This link of a six-axis arm joins the elbow joint J3 to the forearm's roll joint J4. One is needed.

Datum: J3's axis (y) where it crosses the arm's middle plane; x forward, z up.

**J3 hub**, arriving from −y: 85 mm body up to y = 65, then a spigot 78.9 mm in diameter and 10 long. Seven radial M3 threads lie 5 mm along it, every 40° from 60° to 300°, counted from a line 42.5° forward of straight down.

**J4 drive**, axis vertical at x = 77.5: its 70 mm flange seats at z = −154.5 from below, with eight M3 screws on a 64 mm circle. Its 53.9 mm body reaches 59 mm up into the link.

The upper arm's 85 mm housing surrounds J3's axis below y = 29.5, and the link swings round it. Stay within y = 125. Cores pass from hub to drive and must be reachable. Peak torque is 70 N·m at J3, 36 at J4. Indoors, clay dust.

The two joint axes cross at a right angle without meeting, and cables must pass between them, so the link is a hollow, curved shell. Sand casting in A356 makes it in one piece; milling would need two halves and a seam.

A 75 mm barrel stands on J4's axis, 104 mm high with a rounded crown. That leaves about 42 mm over the drive for the cores. An oval limb leads from J3's socket out past y = 110 and back into the barrel, clear of the upper arm's housing.

The wall is 3.5 mm. Where the limb is 80 × 39 mm, 70 N·m gives only about 8 MPa, so filling the mould sets the wall, not strength. The metal is left thicker round the seat and socket.

Three places are machined: a 79 mm socket with seven countersunk holes, a 54 mm bore with eight M3 threads, and a flat with a 36 mm opening to reach the cores. Two M3 threads there hold a cover.

The part in build123d (millimetres):

```python
"""Elbow. It is built in a frame turned about J3's axis (y) from the brief's datum: -z here points 42.5 degrees forward of straight down.
KNEE * result stands as in the brief, with J4's axis vertical."""

import math
from functools import cache
from typing import NamedTuple
from build123d import *

UP = (Align.CENTER, Align.CENTER, Align.MIN)
DOWN = (Align.CENTER, Align.CENTER, Align.MAX)
X, Y, Z = Vector(1, 0, 0), Vector(0, 1, 0), Vector(0, 0, 1)
FLIP = Rot(180, 0, 0)
LEAD_IN = 0.5
PITCH = {2: 0.4, 2.5: 0.45, 3: 0.5, 4: 0.7, 5: 0.8, 6: 1, 8: 1, 10: 1.5, 12: 1, 24: 1, 9.728: 0.907, 13.157: 1.337}
CLEAR = {2.5: 2.9, 3: 3.4, 4: 4.5, 5: 5.5, 6: 6.6}  # ISO 273 medium
SINK = {3: 6.9, 4: 9.2}  # for ISO 10642 heads


class Holes(NamedTuple):
    """Like holes. Each place lies on the face, its z pointing out of it."""
    at: list
    d: float
    depth: float
    tapped: bool = False
    sink: float = 0

    @property
    def drill_d(self):
        return round(self.d - PITCH[self.d], 2 if self.d < 3 else 1) if self.tapped else self.d

    @property
    def drill_depth(self):
        return self.depth + 2 * PITCH[self.d] if self.tapped else self.depth


def facing(point, way, x=None):
    """The place at a point, with its z along a way."""
    return Plane(point, x_dir=x, z_dir=way).location


def polar(d, angle):
    return d / 2 * math.cos(math.radians(angle)), d / 2 * math.sin(math.radians(angle))


def spaced(count, start=0):
    return [start + 360 * k / count for k in range(count)]


def circle_of(d, angles, z=0, way=Z):
    """Places on a bolt circle."""
    return [facing((*polar(d, a), z), way, X) for a in angles]


def around(d, angles, z):
    """Places on a cylinder's side, facing outward."""
    return [facing((*polar(d, a), z), (*polar(2, a), 0), (*polar(2, a + 90), 0)) for a in angles]


def cut_holes(*groups):
    for holes in groups:
        with Locations(*holes.at):
            with Locations((0, 0, 0.5)):
                Cylinder(holes.d / 2, holes.depth + 0.5, align=DOWN, mode=Mode.SUBTRACT)
                if holes.tapped:
                    Cylinder(holes.drill_d / 2, holes.drill_depth + 0.5, align=DOWN, mode=Mode.SUBTRACT)
                if holes.sink:
                    Cone(1, holes.sink / 2 + 0.5, holes.sink / 2 - 0.5, align=DOWN, mode=Mode.SUBTRACT)


def corners(profile):
    """The (radius, z) corners of a profile of (diameter, z) or (diameter, z, chamfer)."""
    points, out = [Vector(p[0] / 2, p[1]) for p in profile], []
    for k, (p, spot) in enumerate(zip(profile, points)):
        near = (points[k - 1], points[(k + 1) % len(points)])
        out += [spot + (n - spot).normalized() * p[2] for n in near] if len(p) > 2 else [spot]
    return [(v.X, v.Y) for v in out]


def half_section(profile):
    with BuildSketch() as sketch:
        Polygon(*corners(profile), align=None)
    return Plane.XZ * sketch.sketch


def turned(profile, *holes):
    """A profile revolved about z, then its holes."""
    with BuildPart() as piece:
        revolve(half_section(profile), Axis.Z)
        cut_holes(*holes)
    return piece.part


def post(places, d, z0, z1, mode=Mode.ADD):
    """A cylinder from z0 to z1 at each place, in the part that is being built."""
    with Locations(*(at * Pos(0, 0, z0) for at in places)):
        Cylinder(d / 2, z1 - z0, align=UP, mode=mode)


FOREARM = (77.5, 0, -342.5)
HAND = (76, 0, -97)
CAST_WALL, LONG_WALL, COLLAR = 3.5, 4, 0.6


class Size(NamedTuple):
    """One of the three joint sizes. z = 0 is the face of the link that holds the motor; +z is the output."""
    name: str
    gear: int  # frame size of the strain wave gear
    d: int  # its flange
    length: float
    spline_t: float
    flange_screws: int
    flange_screw: int
    output_screws: int
    stack: int  # of the motor
    rotor_bore: int
    rotor_d: float
    brake_d: int
    fuse: int  # A, on its board
    link_screws: tuple

    barrel = property(lambda s: s.d + 5)
    pcd = property(lambda s: s.d - 6)
    stator_d = property(lambda s: s.d - 20)
    carrier_d = property(lambda s: s.d - 16)
    spline_d = property(lambda s: s.d - 20)
    output_pcd = property(lambda s: s.d - 27)
    spigot_d = property(lambda s: s.d - 1)
    teeth_d = property(lambda s: round(s.gear * 2.54))
    output_z = property(lambda s: GEAR_Z + s.length)
    top = property(lambda s: s.output_z + HUB_WEB)
    hub_end = property(lambda s: s.top + SPIGOT_H)
    pocket_d = property(lambda s: s.d - 12)
    floor = property(lambda s: STATOR_Z - s.stack - END_WINDING - WINDING_GAP)
    rear_bearing_z = property(lambda s: s.floor - REAR_BEARING[2])
    carrier_end = property(lambda s: s.floor - CARRIER_T)
    brake_seat = property(lambda s: (s.carrier_end - 1 - BRAKE_H, s.carrier_end - 1))
    shaft_end = property(lambda s: s.brake_seat[0] - ENCODER_W)
    board_z = property(lambda s: s.carrier_end - PILLAR_H)
    tube_end = property(lambda s: s.board_z - BOARD_T - BRIDGE_H)
    brake_pcd = property(lambda s: s.brake_d - 6)
    pillar_pcd = property(lambda s: s.brake_d + 7)
    board_d = property(lambda s: s.brake_d + 15)
    lead_pcd = property(lambda s: s.brake_d + 5.6)
    bus_pcd = property(lambda s: s.board_d - 15)
    recess_d = property(lambda s: s.board_d - 22)
    tie_post_d = property(lambda s: s.board_d - 14)


LARGE = Size("large", 20, 90, 29, 7.5, 12, 30, 16, 18, 40, 49.8, 56, 10, (60, 100, 140, 180, 220, 260, 300))
MEDIUM = Size("medium", 17, 80, 26.5, 6.5, 12, 30, 16, 10, 33, 41.8, 48, 8, (60, 100, 140, 180, 220, 260, 300))
SMALL = Size("small", 14, 70, 23.5, 6, 8, 25, 8, 8, 26, 33.8, 38, 8, (70, 125, 180, 235, 290))
GEAR_Z = 5
HUB_WEB = 4
SPIGOT_H = 10
STATOR_Z = -5
END_WINDING = 4
WINDING_GAP = 2
CARRIER_T = 6
REAR_BEARING = (15, 24, 5)
ENCODER_W = 3
BRAKE_H = 13
PILLAR_H = 20
BOARD_T = 1.6
BRIDGE_H = 12
SEAT_T = 7
SOCKET_DEPTH = 11
SOCKET_T = 14
CAP_T = 5
TOOL_FLANGE_H = 28
J2_SOCKET, J3_SOCKET, J5_SOCKET = 82.5, 65, 7  # the faces of the links that these joints turn, from the arm's middle plane
J2_SEAT, J3_SEAT, J5_SEAT = J2_SOCKET - LARGE.top, J3_SOCKET - MEDIUM.top, J5_SOCKET - SMALL.top
SHOULDER_ROWS = (
    ((0, 47.5, -112), (0, -47.5, -112), 95), ((0, 47.5, -97), (0, -48, -97), 95), ((0, 40, -70), (0, -53, -66), 94),
    ((0, 36, -58), (0, -58, -24), 94), ((0, 36, -53), (0, -58, 20), 95), ((0, 37, -49), (0, -45, 43), 95),
    ((0, 40, -47.5), (0, -8, 47.5), 95), ((0, J2_SEAT, -47.5), (0, J2_SEAT, 47.5), 95))
UPPER_ARM_ROWS = (
    ((0, J2_SOCKET, 47.5), (0, J2_SOCKET, -47.5), 95), ((0, 87, 47.5), (0, 110, -47.5), 95), ((0, 90, 49), (0, 135, -32), 95),
    ((0, 92, 52), (0, 143, 6), 94), ((0, 92, 56), (0, 141, 56), 91), ((0, 90, 59), (0, 136, 112), 88),
    ((0, 85, 62), (0, 119, 152), 88), ((0, 74, 63), (0, 84, 163), 87), ((0, 46, 64), (0, 58, 164), 86),
    ((0, 8, 68), (0, 45, 167), 86), ((0, -29, 80), (0, 38, 172), 86), ((0, -46, 116), (0, 36, 179), 85),
    ((0, -49, 180), (0, 34, 195), 84), ((13, -52, 234), (6, 27, 224), 86), ((42, -59, 273), (15, 22, 243), 88),
    ((70, -58, 301), (19, 21, 250), 85), ((82, -41, 313), (22, 22, 253), 85), ((83.5, -10, 314.5), (23.5, 25.5, 254.5), 85),
    ((83.5, J3_SEAT, 314.5), (23.5, J3_SEAT, 254.5), 85))
ELBOW_ROWS = (  # in a frame that is turned by KNEE_ANGLE
    ((0, J3_SOCKET, -42.5), (0, J3_SOCKET, 42.5), 85), ((0, 69, -42.5), (0, 85, 42.5), 85), ((0, 72, -44), (0, 107, 27), 85),
    ((0, 73, -47), (0, 113, -8), 84), ((0, 73, -51), (0, 112, -52), 80), ((0, 71, -56), (0, 109, -100), 78),
    ((0, 66, -62), (0, 98, -137), 78), ((0, 58, -70), (0, 66, -151), 76), ((0, 36, -83), (0, 36, -148), 68),
    ((0, 6, -93), (0, 6, -137), 46))
FOREARM_ROWS = (
    ((0, 37.5, 155.5), (0, -37.5, 155.5), 75), ((0, 37.5, 138), (0, -37.5, 146), 75), ((0, 22, 123), (0, -42, 141), 74),
    ((0, -12, 117), (0, -55, 135), 68), ((0, -34, 100), (0, -76, 114), 61), ((0, -40, 76), (0, -87, 78), 60), ((0, -36, 54), (0, -95, 38), 68),
    ((0, -34, 43), (0, -101, -6), 75), ((0, -33, 39), (0, -90, -33), 75), ((0, -30, 37.5), (0, -62, -37.5), 75), ((0, J5_SEAT, 37.5), (0, J5_SEAT, -37.5), 75))
WRIST_ROWS = (
    ((37.5, J5_SOCKET, 0), (-37.5, J5_SOCKET, 0), 75), ((37.5, 11, 0), (-37.5, 42, 0), 75), ((39, 14, 0), (-27, 70, 0), 75),
    ((43, 15, 0), (8, 78, 0), 74), ((48, 13, 0), (46, 62, 0), 66), ((54, 6, 0), (72, 39, 0), 54), ((62, -6, 0), (90, 16, 0), 40))
KNEE_ANGLE = 42.5
KNEE = Rot(0, -KNEE_ANGLE, 0)
ELBOW_BARREL, WRIST_BARREL = (104, 26), (79, 13)  # height above the seat, radius of the crown


class Cap(NamedTuple):
    """Where a cover is cut from a link, the opening under it, and its screws."""
    at: Location
    opening: float
    angles: tuple = (0, 180)

    @property
    def screws(self):
        return circle_of(self.opening + 9, self.angles)


class Link(NamedTuple):
    """A casting: the socket that takes the hub before it, and the seat of the next joint's drive. Both face outward."""
    rows: tuple
    socket: Location
    socket_size: Size
    seat: Location
    seat_size: Size
    caps: tuple
    barrel: tuple = ()
    wall: float = CAST_WALL


def slant(angle, side):
    return Vector(0, side * math.cos(math.radians(angle)), math.sin(math.radians(angle)))


def middle(row):
    return (Vector(row[0]) + Vector(row[1])) / 2


ELBOW_SEAT = KNEE.inverse() * facing(Vector(FOREARM) + middle(FOREARM_ROWS[0]) + Z * SMALL.top, -Z, X)
WRIST_SEAT = facing(Vector(HAND) + Z * (TOOL_FLANGE_H + SMALL.top), -Z, X)
LINKS = {
    "shoulder": Link(SHOULDER_ROWS, facing(middle(SHOULDER_ROWS[0]), -Z, Y), LARGE, facing(middle(SHOULDER_ROWS[-1]), Y, Z), LARGE,
                     (Cap(facing((0, -39, 20), slant(35, -1), X), 44),)),
    "upper arm": Link(UPPER_ARM_ROWS, facing(middle(UPPER_ARM_ROWS[0]), -Y, Z), LARGE, facing(middle(UPPER_ARM_ROWS[-1]), Y, X + Z), MEDIUM,
                      (Cap(facing((0, 123, -16), slant(-32, 1), X), 42), Cap(facing((64, -42, 295), (1, -2.2, 1), X - Z), 38)), wall=LONG_WALL),
    "elbow": Link(ELBOW_ROWS, facing(middle(ELBOW_ROWS[0]), -Y, -Z), MEDIUM, ELBOW_SEAT, SMALL,
                  (Cap(facing((0, 88, -120), slant(-35, 1), X), 36),), ELBOW_BARREL),
    "forearm": Link(FOREARM_ROWS, facing(middle(FOREARM_ROWS[0]), Z, -Y), SMALL, facing(middle(FOREARM_ROWS[-1]), Y, -Z), SMALL,
                    (Cap(facing((0, -89, 4), slant(-10, -1), X), 42, (90, 270)),)),
    "wrist": Link(WRIST_ROWS, facing(middle(WRIST_ROWS[0]), -Y, X), SMALL, WRIST_SEAT, SMALL,
                  (Cap(facing((-2, 64, 0), (-1, 4, 0), Z), 32, (90, 270)), Cap(WRIST_SEAT * FLIP * Pos(0, 0, WRIST_BARREL[0]), 24)), WRIST_BARREL),
}


def even(rows, step=8):
    """Rows at even steps, on curves that pass through the given ones and never overshoot them."""
    flat = [(*a, *b, thick) for a, b, thick in rows]
    steps = [max(math.dist(p[:3], q[:3]), math.dist(p[3:6], q[3:6])) for p, q in zip(flat, flat[1:])]
    rates = [[(v - u) / h for u, v in zip(p, q)] for p, q, h in zip(flat, flat[1:], steps)]
    slopes = [rates[0], *([2 * p * q / (p + q) if p * q > 0 else 0 for p, q in zip(a, b)] for a, b in zip(rates, rates[1:])), rates[-1]]
    out, count = [], round(sum(steps) / step)
    for i in range(count + 1):
        s, k = i * sum(steps) / count, 0
        while k < len(steps) - 1 and s > steps[k]:
            s, k = s - steps[k], k + 1
        t, h = s / steps[k], steps[k]
        r = [(1 + 2 * t) * (1 - t) ** 2 * a + t * (1 - t) ** 2 * h * p + t * t * (3 - 2 * t) * b + t * t * (t - 1) * h * q
             for a, b, p, q in zip(flat[k], flat[k + 1], slopes[k], slopes[k + 1])]
        out.append((Vector(r[:3]), Vector(r[3:6]), r[6]))
    return out


@cache
def limb(rows, wall=0):
    """A smooth solid lofted through oval sections; with a wall, the room inside it."""
    flat = Z if all(a[2] == b[2] == 0 for a, b, _ in rows) else X
    sections, ovals, normals = even(rows), [], []
    for (a, b, thick), before, after in zip(sections, sections[:1] + sections, sections[1:] + sections[-1:]):
        across = (b - a).cross(middle(after) - middle(before)).normalized()
        if abs(a.Y - b.Y) < 0.01:  # a joint's face stands square to y
            across = Vector(across.X, 0, across.Z).normalized()
        across *= math.copysign(1, across.dot(flat))
        normals.append(across.cross(b - a))
        ovals.append([(a + b) / 2 + across * (thick * u) + (b - a) * v for u, v in (polar(1, turn) for turn in spaced(24))])
    hand = math.copysign(1, normals[0].dot(ovals[1][0] - ovals[0][0]))
    runs = [[normals[0]] * 24, *([(q - p) * hand for p, q in zip(before, after)] for before, after in zip(ovals, ovals[2:])), [normals[-1]] * 24]
    ovals = [[oval[n] + run[n].cross(oval[(n + 1) % 24] - oval[n - 1]).normalized() * wall for n in (*range(24), 0)] for oval, run in zip(ovals, runs)]
    skin = Face.make_surface_from_array_of_points(ovals, tol=0.08, min_deg=3)
    return Solid(Shell([skin, *(Face(Wire([rim])) for rim in skin.edges() if (rim @ 0 - rim @ 1).length < 0.01)]))


@cache
def envelope(name, wall=0):
    """A link's skin, or what lies a wall inside it: the limb, and the barrel of a joint that stands across it."""
    link = LINKS[name]
    with BuildPart() as body:
        if link.barrel:
            height, crown = link.barrel
            post([link.seat], link.seat_size.barrel - 2 * wall, wall - height, 0)
            fillet(body.edges().filter_by(GeomType.CIRCLE).sort_by_distance(link.seat.position)[-1], crown - wall)
        add(limb(link.rows, wall))
        if not wall:
            post([link.socket], link.socket_size.barrel + 2 * COLLAR, -SPIGOT_H, 0)
    return body.part


def cap_reach(cap):
    return 2 * cap.opening + 16


@cache
def link_room(name):
    """The hollow of a link, which stops short of its flanges."""
    link = LINKS[name]
    with BuildPart() as room:
        add(envelope(name, link.wall))
        post([link.seat], link.seat_size.d + 2, -SEAT_T, 1, Mode.SUBTRACT)
        post([link.socket], link.socket_size.d + 2, -SOCKET_T, 1, Mode.SUBTRACT)
        for cap in link.caps:
            post([cap.at], cap_reach(cap), -CAP_T, 30, Mode.SUBTRACT)
    return room.part


def seat_holes(size, seat):
    return Holes([seat * at for at in circle_of(size.pcd, spaced(size.flange_screws, 180 / size.flange_screws))], 3, 8.5, tapped=True)


def socket_holes(size, socket, collar=COLLAR):
    return Holes([socket * at for at in around(size.barrel + 2 * collar, size.link_screws, -SPIGOT_H / 2)], CLEAR[3], 5, sink=SINK[3])


def cap_holes(cap):
    return Holes([cap.at * at for at in cap.screws], 3, 6.5, tapped=True)


def mouth(d, depth):
    """Profile of a bore with its lead-in."""
    return [(0, 1), (d + 2 * LEAD_IN, 1), (d + 2 * LEAD_IN, 0), (d, -LEAD_IN), (d, -depth), (0, -depth)]


name = "elbow"

link = LINKS[name]
with BuildPart() as casting:
    add(envelope(name))
    for cap in link.caps:
        post([cap.at], cap_reach(cap), 0, 30, Mode.SUBTRACT)
        post([cap.at], cap.opening, -CAP_T - 1, 1, Mode.SUBTRACT)
    add(link.seat * turned(mouth(link.seat_size.carrier_d, SEAT_T + 1)), mode=Mode.SUBTRACT)
    add(link.socket * turned(mouth(link.socket_size.spigot_d, SOCKET_DEPTH)), mode=Mode.SUBTRACT)
    post([link.socket], link.socket_size.d - 6, -SOCKET_T - 1, 0, Mode.SUBTRACT)
    add(link_room(name), mode=Mode.SUBTRACT)
    cut_holes(seat_holes(link.seat_size, link.seat), socket_holes(link.socket_size, link.socket), *map(cap_holes, link.caps))

result = casting.part
```
